This block joins a ball nut to the underside of a stage's table, 8.5 mm above the screw's axis, and carries the rubber buffer that stops the table; positions along the axis count back from the face that the nut's flange bears on. The nut has a body 13 mm across and 12 mm long and a flange 26 mm wide with two M3 screws 20 apart, the table's two M2.5 screws come down at 9 mm, 16 apart, and the buffer is 2.5 mm thick with a slot of 3.3 x 19.8 mm centred at 9.75 mm. It runs in a channel 30 mm wide whose floor lies 11 mm below the axis and whose stop rib rises to 8 mm below it, takes 415 N at the buffer about 9 mm below the axis, and must not force the nut off the screw's line; 600 a year.

A nut held off its line would bind the screw. The bore is therefore 13.2 mm for a 13 mm body, so the nut finds its own height before its flange screws are tightened, and the table's clearance holes let the block shift sideways.

The block is 12 mm long, as the nut's body, 26 mm wide, as its flange, and 16 mm high. Its underside, 7.5 mm below the axis, passes the rib with 0.5 mm to spare.

A lug of 3.5 x 20 mm carries the buffer, which is stretched over it by 0.2 mm. At 2.8 mm high it stands 0.3 mm through the rubber and clears the floor by 0.7 mm.

The buffer's middle lies 8.75 mm below the axis, so an overrun tips the block with 415 N x 8.75 mm = 3.6 N m. The table screws lie 3 mm from the nearer edge, so each takes about 600 N, or 180 MPa on an M2.5.

It is milled from stainless 303, with top, flange face and bore cut in one set-up so that they are square.

The part in build123d (millimetres):

```python
"""Nut block. Its origin lies on the screw's axis, in the middle of the block's length.
X runs toward the face that the nut's flange bears on, which lies at x = 6; Z points up to the table."""

import math
from functools import cache
from build123d import *

STROKE = 30
OVERTRAVEL = 1.5  # from each end of the stroke until the buffer meets its stop
HALF_RUN = STROKE / 2 + OVERTRAVEL
AXIS_Z = 16  # height of the ball screw
PITCH = {2: 0.4, 2.5: 0.45, 3: 0.5, 4: 0.7, 5: 0.5, 8: 1}  # M5 and M8 are fine threads
MOUTH = 0.3  # how far a tapped hole's chamfer stands outside its thread
LEAD_IN = 0.3
POINT_ANGLE = 140
BASE_X0 = -40
UNDER_Z = 24.5
NUT_X, NUT_SCREW_PITCH = -1.5, 16
NUT_D = 13
NUT_FLANGE_D = 26
NUT_FLATS = 15
NUT_PCD = 20
BLOCK_X, BLOCK_L, BLOCK_THREAD, NUT_THREAD = 1.5, 12, 4.3, 5
BLOCK_BORE = NUT_D + 0.2  # the nut finds the screw's height in it before its flange is tightened
BLOCK_TOP, BLOCK_BOTTOM = UNDER_Z - AXIS_Z, -NUT_FLATS / 2
NOSE_L = 14
BUFFER_PAD = 5.5
LUG_L, LUG_W, LUG_H, LUG_R = 3.5, 20, 2.8, 1
BUFFER_L = LUG_L + 2 * BUFFER_PAD
LUG_X = BASE_X0 + NOSE_L + HALF_RUN + BUFFER_L / 2  # from the middle of the table
FORE = (1, 0, 0)
FAR = (0, 1, 0)
SIDES = (-1, 1)
ON_FLOOR = (Align.CENTER, Align.CENTER, Align.MIN)


def pair(pitch):
    return [side * pitch / 2 for side in SIDES]


def facing(way, points):
    """Places on a face that looks that way."""
    return [Location(Plane(point, x_dir=FAR if way[0] else FORE, z_dir=way)) for point in points]


BLOCK_HOLES = [(NUT_X - BLOCK_X, y, BLOCK_TOP) for y in pair(NUT_SCREW_PITCH)]


def tap_drill(size):
    return round(size - PITCH[size], 2)


def drill_depth(size, thread):
    """Full diameter of a blind tap hole: two pitches past its thread."""
    return thread + 2 * PITCH[size]


def point_length(d):
    return d / 2 / math.tan(math.radians(POINT_ANGLE / 2))


def turned(profile):
    """A solid of revolution about Z, from (radius, z) points."""
    with BuildPart() as solid:
        with BuildSketch(Plane.XZ):
            with BuildLine():
                Polyline(profile, close=True)
            make_face()
        revolve(axis=Axis.Z)
    return solid.part


@cache
def tapped(size, thread, through=False):
    """The room of a chamfered tapped hole, from z = 0 down."""
    r, core, deep = size / 2, tap_drill(size), drill_depth(size, thread)
    end = [(0, -thread)] if through else [(core / 2, -thread), (core / 2, -deep), (0, -deep - point_length(core))]
    return turned([(0, 0), (r + MOUTH, 0), (r, -MOUTH), (r, -thread), *end])


@cache
def bored(d, depth):
    """The room of a flat-bottomed seat with its lead-in, from z = 0 down."""
    return turned([(0, 0), (d / 2 + LEAD_IN, 0), (d / 2, -LEAD_IN), (d / 2, -depth), (0, -depth)])


with BuildPart() as block:
    with Locations((0, 0, BLOCK_BOTTOM)):
        Box(BLOCK_L, NUT_FLANGE_D, BLOCK_TOP - BLOCK_BOTTOM, align=ON_FLOOR)
    # Lug that carries the buffer
    with BuildSketch(Plane.XY.offset(BLOCK_BOTTOM)):
        with Locations((LUG_X - BLOCK_X, 0)):
            RectangleRounded(LUG_L, LUG_W, LUG_R)
    extrude(amount=-LUG_H)
    chamfer(block.faces().sort_by(Axis.Z)[0].edges(), LEAD_IN)
    with Locations(facing(FORE, [(BLOCK_L / 2, 0, 0)])):
        add(bored(BLOCK_BORE, BLOCK_L), mode=Mode.SUBTRACT)
    with Locations(facing(FORE, [(BLOCK_L / 2, y, 0) for y in pair(NUT_PCD)])):
        add(tapped(3, NUT_THREAD), mode=Mode.SUBTRACT)
    with Locations(BLOCK_HOLES):
        add(tapped(2.5, BLOCK_THREAD), mode=Mode.SUBTRACT)

result = block.part
```
